Each large joint of the arm has an open end with a circuit board in it. People brush against this end, and dust and splashes must stay out (IP54). It has to come off for service. We need 8,000 covers a year.

Heights are from the joint's output seam. The housing's rim is Ø151 outside, with a Ø144 mouth. Seen from the side it is an arc: 167 high at 78.5 mm toward the port, 146 on the axis, 133 at 78.5 mm to the back. A foam cord lies on it at Ø147.5, 2.2 wide and 2.6 high, and wants about 0.8 of squeeze.

Six threaded M3 pillars, hexagons 5 across flats that may end up turned any way, stand on Ø133, every 60° from 30° off the port, with their tops at 168.1. They may carry the cover. M3 × 8 button screws with sealing rings are in stock. The board is Ø140.4 with its top at 140.1, so at the back it stands above the rim, and its wires arch up to about 165.

At this volume a moulding pays, and PC-ABS stands knocks. The mould parts along the curved rim.

The pillars, not the rim, carry the lid, so the screws can't crush the foam. The edge stays 0.3 mm above the rim, and a groove whose floor is 1.8 above it squeezes the cord from 2.6 to 1.8. A Ø143 spigot, 1 thick at the back and 2.2 at the port, enters the mouth with 0.5 to spare all round and guides the lid on; the screws, with 0.2 round them in their Ø3.4 holes, then place it.

The wall is 2.6 mm and the crown is at 175, so the wires have room to 172.4. The crown's edge has a 7 mm radius for the people beside it. A bead along the rim stands 1 mm proud of the housing.

Screw seats are 2 mm thick and sunk 4.9 mm, which hides the heads. Each recess opens outward as a notch; closed, it would leave at most 1.6 mm of wall outside it.

A plain wall wouldn't clear the pillars: a hexagon's corner that faces outward reaches 69.4 from the axis, and just under the seats the inner wall is at 69.0. So the wall has a Ø6.6 relief round each pillar, from the seat's underside downward; it clears the corners by 0.4, twice what the screws let the lid shift, and leaves 1.8 mm of wall. It widens a little downward, so that it leaves the mould.

The part in CadQuery (millimetres):

```python
"""Large lid."""

import math
import cadquery as cq

BREAK = 0.3
CLEAR = {3: 3.4}
WALL = 4
LID_BEAD, LID_PROUD, LID_FOOT, LID_CROWN = 3.4, 1, 1.4, 4.4  # the side wall stands in by FOOT below and CROWN on top
LID_INSET, LID_RECESS, LID_SINK, LID_FLOOR, LID_BOSS, LID_DRAFT = 9, 6.4, 4.9, 2, 9.6, 0.7
LID_GAP, LID_SPIGOT, LID_PLAY = 0.3, (1.2, 1.5), 0.0065  # the lid bears on its pillars, clear of the rim; its spigot enters the bored mouth, with this share of play
LID_GROOVE = (2.2, 1.8)
LID_RELIEF = 6.6  # in the wall round each pillar, which is 5.8 across its corners

d, top = 151, 175
rim, lid_edge, lid_wall, lid_angles = (8, 29, 42), 7, 2.6, (30, 90, 150, 210, 270, 330)  # rim: below the lid's top at the port, the side, the back
r = d / 2
pillar_r = r - LID_INSET
land = WALL - 0.5


def turned(corners):
    """A round piece, from the corners (diameter, z) of half its section."""
    return cq.Workplane("XZ").polyline([(c[0] / 2, c[1]) for c in corners]).close().revolve()


def ring(bore, d, z0, z1):
    return [(bore, z0), (d, z0), (d, z1), (bore, z1)]


def rim_points(lift=0):
    """The rim seen from the side: an arc that falls from the port to the back."""
    return [(x, top - drop + lift) for x, drop in zip((r + 3, 0, -r - 3), rim)]


def above_rim(lift=0):
    """All that lies on the lid's side of the rim."""
    reach = d
    front, middle, back = rim_points(lift)
    return (
        cq.Workplane("XZ")
        .moveTo(*front)
        .threePointArc(middle, back)
        .lineTo(-reach, back[1])
        .lineTo(-reach, top + reach)
        .lineTo(reach, top + reach)
        .lineTo(reach, front[1])
        .close()
        .extrude(reach, both=True)
    )


def lid_side(z):
    """Diameter of the lid's side wall at height z."""
    return d - 2 * (LID_CROWN + (LID_FOOT - LID_CROWN) * (top - z) / rim[2])


def lid_dome(inset=0):
    low, high = top - rim[2] - 3, top - inset
    dome = turned([(0, low), (lid_side(low) - 2 * inset, low), (lid_side(high) - 2 * inset, high), (0, high)])
    return dome.faces(">Z").edges().fillet(lid_edge - inset)


def round_axis(radius, z):
    """A place at each of the lid's angles, at height z."""
    return cq.Workplane("XY", origin=(0, 0, z)).polarArray(radius, lid_angles[0], 360, len(lid_angles))


def lid_notches(width, z):
    """Round each screw, and from there out through the lid's edge."""
    return round_axis(pillar_r + LID_BOSS / 2, z).slot2D(LID_BOSS + width, width)


low = top - rim[2] - 3
lean = (top - low) * math.tan(math.radians(LID_DRAFT))
bead_d, groove_d, floor = d + 2 * LID_PROUD, d - land, top - LID_SINK
spigot_d = d - 2 * land - round(LID_PLAY * d, 1)
bore = spigot_d - 2 * LID_SPIGOT[0] + lean

bead = turned([(0, low), (bead_d + lean, low), (bead_d - lean, top), (0, top)]).cut(above_rim(LID_BEAD))
groove = turned(ring(groove_d - LID_GROOVE[0], groove_d + LID_GROOVE[0], low, top)).cut(above_rim(LID_GROOVE[1]))
spigot = (
    cq.Workplane("XY")
    .circle(spigot_d / 2)
    .extrude(top)
    .intersect(above_rim(-LID_SPIGOT[1]))
    .faces("<Z")
    .edges()
    .chamfer(BREAK)
    .cut(above_rim(1))
)
room = (
    lid_dome(lid_wall)
    .intersect(turned([(0, low), (bore, low), (bore - 2 * lean, top), (0, top)]))
    .cut(lid_notches(LID_BOSS, floor - LID_FLOOR).extrude(LID_SINK + LID_FLOOR, taper=-2))
)

# the pillars' reliefs, wider below for the mould
relief_h = floor - LID_FLOOR - low
reliefs = (
    round_axis(pillar_r, low)
    .circle(LID_RELIEF / 2 + lean)
    .extrude(relief_h, taper=math.degrees(math.atan(lean / relief_h)))
)

lid = (
    lid_dome()
    .union(bead)
    .intersect(above_rim(LID_GAP))
    .union(spigot)
    .cut(room)
    .cut(groove)
    .cut(lid_notches(LID_RECESS, floor).extrude(LID_SINK + 1, taper=-2))
    .cut(round_axis(pillar_r, floor - LID_FLOOR).circle(CLEAR[3] / 2).extrude(LID_FLOOR))
    .cut(reliefs)
)

result = lid
```
